In each jaw of a small gripper this piece joins a rail carriage, a toothed rack and a finger. Take the carriage's top face as height zero, the rail's centre line as y = 0, and x outward from the finger's gripping side. The carriage is 22.5 × 17 mm, centred at x = 11.3, with M2 threads at ±4 and ±6 mm from its centre. The rack's front face is 9 mm below zero, with M2 screws from behind at x = 10.3 and 20.3, y = 11.25. On the opposite side the other jaw's rack passes at that same depth. The finger stands flat on top, at most 3 mm up, with a 2.8 mm peg at x = 19.5, y = 0, and two 2.2 × 9.5 mm tapping screws from behind at x = 2.6, y = ±11, which need 4 mm in the finger. Walls stand at y = ±14 and x = 23. Rack and finger each load it with up to 62 N. The yearly need is 3,000.

The faces for carriage, rack and finger lie at three levels and must be parallel, so I mill the piece from 6061 bar.

A 2 mm plate lies on the carriage. Its four M2 screws sit flush in 4.4 mm countersinks, because the finger covers them. A channel 17.2 mm wide straddles the carriage with 0.2 mm of play, and the screws' cones centre the piece on it.

The legs beside the channel make the edges 5 mm thick. The 9.5 mm finger screws pass through them and keep 4.5 mm for the finger. A 3 mm hole takes its peg.

On the rack's side only, a post runs down 9 mm from the carriage's top to meet the rack, with M2 threads 7 mm deep. The other side stops at the leg, 6 mm clear of the passing rack. Outside it is 22.6 × 27 mm, which leaves 0.4 mm to the end wall and 0.5 mm to the side walls.

The model, in OpenSCAD:

```openscad
// Slider. Straddles the carriage; the finger stands on its face, z = 0, and the rack is screwed to its post.
//
// Here z = 0 is 2 mm above the carriage's top, and the finger's gripping side is at x = 27.

$fn = 96;
eps = 0.01;

THIN = 1.5;
M2_CLEAR = 2.4;
M2_CORE = 1.6;
M2_FLUSH = 4.4;  // the full countersink of ISO 15065, where another piece lies over the head
FRAME_BACK = 80.5;
FRAME_FRONT = FRAME_BACK + THIN;
CARRIAGE = 22.5;
CARRIAGE_WIDTH = 17;
CARRIAGE_TOP = 8;
CARRIAGE_HOLES = [8, 12];
CARRIAGE_Y = 38.3;
RAIL_SEAT_HEIGHT = 6;
RAIL_BACK = FRAME_FRONT + RAIL_SEAT_HEIGHT;
MODULE = 0.5;
TEETH = 38;
PITCH_R = MODULE * TEETH / 2;
OPENING = 51;
JAW_HEIGHT = 27;
JAW_OUT = 49.6;
PAD_T = 1.2;
PAD_RIB = 0.3;
JAW_IN = OPENING / 2 + PAD_RIB + PAD_T;
RACK_BACK = 84;
RACK_T = 3;
RACK_SCREWS = [37.3, 47.3];
RACK_THREAD = 7;
RACK_HOLES = [for (x = RACK_SCREWS) [x, (PITCH_R - MODULE + JAW_HEIGHT / 2) / 2]];
SLIDER_T = 2;
SLIDER_LEG = 5;
SLIDER_CHANNEL = CARRIAGE_WIDTH + 0.2;  // the channel guides it onto the carriage, and its screws' cones centre it
SLIDER_POST = 35;
FINGER_ROOT = RAIL_BACK + CARRIAGE_TOP + SLIDER_T;
FINGER_SCREWS = [29.6, 11];
PEG_Y = 46.5;
PEG = 3;
SIDES = [-1, 1];

function grid(a, b) = [for (i = SIDES, j = SIDES) [i * a / 2, j * b / 2]];

SLIDER_DEPTH = FINGER_ROOT - RACK_BACK - RACK_T;
CARRIAGE_SCREWS = [for (p = grid(CARRIAGE_HOLES[0], CARRIAGE_HOLES[1])) [CARRIAGE_Y + p[0], p[1]]];
FINGER_HOLES = [for (s = SIDES) [FINGER_SCREWS[0], s * FINGER_SCREWS[1]]];

module hole(d) {
    translate([0, 0, -SLIDER_DEPTH - eps])
        cylinder(d = d, h = SLIDER_DEPTH + 2 * eps);
}

module countersunk_hole() {
    sink = (M2_FLUSH - M2_CLEAR) / 2;
    hole(M2_CLEAR);
    translate([0, 0, -sink])
        cylinder(r1 = M2_CLEAR / 2, r2 = M2_FLUSH / 2 + eps, h = sink + eps);
}

module slider() {
    difference() {
        union() {
            translate([JAW_IN, -JAW_HEIGHT / 2, -SLIDER_LEG])
                cube([JAW_OUT - JAW_IN, JAW_HEIGHT, SLIDER_LEG]);
            translate([SLIDER_POST, 0, -SLIDER_DEPTH])
                cube([JAW_OUT - SLIDER_POST, JAW_HEIGHT / 2, SLIDER_DEPTH]);
        }
        translate([CARRIAGE_Y - CARRIAGE, -SLIDER_CHANNEL / 2, -SLIDER_T - SLIDER_DEPTH])
            cube([2 * CARRIAGE, SLIDER_CHANNEL, SLIDER_DEPTH]);
        for (p = CARRIAGE_SCREWS) translate(p) countersunk_hole();
        for (p = FINGER_HOLES) translate(p) hole(M2_CLEAR);
        translate([PEG_Y, 0]) hole(PEG);
        for (p = RACK_HOLES) translate(p) {
            hole(M2_CORE);
            translate([0, 0, -SLIDER_DEPTH - eps])
                cylinder(d = 2, h = RACK_THREAD + eps);
        }
    }
}

slider();
```
